First gear of a servo, fixed on the motor's shaft; 50,000 are needed each year. Datum: the motor's front face.

1. Shaft: 1.0 mm, plain, ending 4.0 mm out. A fixed collar round it reaches 1.0 mm out.
2. Wheel to drive: brass, 50 teeth, module 0.3, 20 degrees, profile shift −0.4, from 3.15 to 3.95 mm out, axis 8.85 mm away.
3. The pinion goes in with the motor through a round passage, 4.6 mm across at its narrowest and closed at 4.3 mm.
4. Stall torque 8 mN m; up to 21,900 rpm, in grease.
5. Nothing may project past the end of the shaft.

A centre distance of 8.85 mm at module 0.3 makes 59 teeth in the pair, so the pinion has 9. Its profile is shifted out by 0.4, which thickens the roots of so few teeth. At 3.54 mm over the tips it passes easily through the 4.6 mm passage.

The tooth force is only 0.008 / 0.00135 = 6 N, so free-cutting brass is strong enough, and it needs no hardening. The pinion is turned from bar, reamed and hobbed.

The wheel is 0.8 mm wide, but the pinion is 2.5 mm long, because the length is there for grip. The bore is 0.985 mm, a press on the 1.0 mm shaft. Stall asks for 16 N at the shaft's surface, or 2 MPa over the whole bore. It ends flush with the shaft and stays 0.5 mm off the collar. Both ends are chamfered 0.1 mm.

CAD program (build123d, mm):

```python
"""Motor pinion. z = 0 is its end toward the motor, 1.5 mm out from the motor's front face; +z points to the end of the shaft."""

import math
from collections import namedtuple
from build123d import *

Teeth = namedtuple("Teeth", "module count shift backlash angle", defaults=(0.03, 20))
motor_teeth = Teeth(0.3, 9, 0.4, 0.01)
gear_edge = 0.1
press = 0.02  # has no effect here, as stub is 0; the press on the shaft is set by the bore
motor_pinion_length, motor_pinion_bore = 2.5, 0.985


def pitch_r(teeth):
    return teeth.module * teeth.count / 2


def tip_r(teeth):
    return pitch_r(teeth) + teeth.module * (1 + teeth.shift)


def root_r(teeth):
    return tip_r(teeth) - 2.25 * teeth.module


def half_tooth(teeth, r):
    """Degrees from the middle of an involute tooth to its flank at radius r."""
    angle = math.radians(teeth.angle)
    base = pitch_r(teeth) * math.cos(angle)
    thickness = teeth.module * (math.pi / 2 + 2 * teeth.shift * math.tan(angle)) - teeth.backlash
    there = math.acos(base / max(r, base))
    return math.degrees(thickness / (2 * pitch_r(teeth)) + math.tan(angle) - angle - math.tan(there) + there)


def polar(r, degrees):
    return r * math.cos(math.radians(degrees)), r * math.sin(math.radians(degrees))


def tooth_gaps(teeth, z):
    """All the gaps of a gear, sketched at height z; a tooth points along +x."""
    half_pitch, root, outside = 180 / teeth.count, root_r(teeth), tip_r(teeth) + 0.08 * teeth.module
    radii = [root + 0.3 * teeth.module + (outside - root - 0.3 * teeth.module) * k / 5 for k in range(6)]
    gaps = [half_pitch - half_tooth(teeth, r) for r in radii]
    with BuildSketch() as gap:
        with BuildLine():
            for side in (-1, 1):
                Spline([polar(r, side * a) for r, a in zip(radii, gaps)])
            ThreePointArc(polar(radii[0], -gaps[0]), (root, 0), polar(radii[0], gaps[0]))
            Line(polar(outside, -gaps[-1]), (outside + teeth.module, 0))
            Line(polar(outside, gaps[-1]), (outside + teeth.module, 0))
        make_face()
    with BuildSketch(Plane.XY.offset(z)) as ring:
        with PolarLocations(0, teeth.count, half_pitch):
            add(gap.sketch)
    return ring.sketch


def section(points):
    """A half section (radius, height) to revolve about z."""
    with BuildSketch(Plane.XZ) as half:
        with BuildLine():
            Polyline(points, close=True)
        make_face()
    return half.sketch


def pinion_outside(teeth, length, stub, top_edge=gear_edge):
    """The outer corners of the half section. Teeth can be turned down over a length stub; here it is 0, and they run the whole length."""
    tip, seat, edge = tip_r(teeth), pitch_r(teeth) + press / 2, gear_edge
    foot = [(seat - edge, 0), (seat, edge), (seat, stub), (tip, stub)] if stub else [(tip - edge, 0), (tip, edge)]
    return [*foot, (tip, length - top_edge), (tip - top_edge, length)]


teeth = motor_teeth
bore = motor_pinion_bore
length = motor_pinion_length
stub = 0
top_edge = gear_edge

with BuildPart() as gear:
    revolve(section([*pinion_outside(teeth, length, stub, top_edge), (bore / 2 + gear_edge, length), (bore / 2, length - gear_edge), (bore / 2, gear_edge), (bore / 2 + gear_edge, 0)]))
    extrude(tooth_gaps(teeth, 0), length, mode=Mode.SUBTRACT)

result = gear.part
```
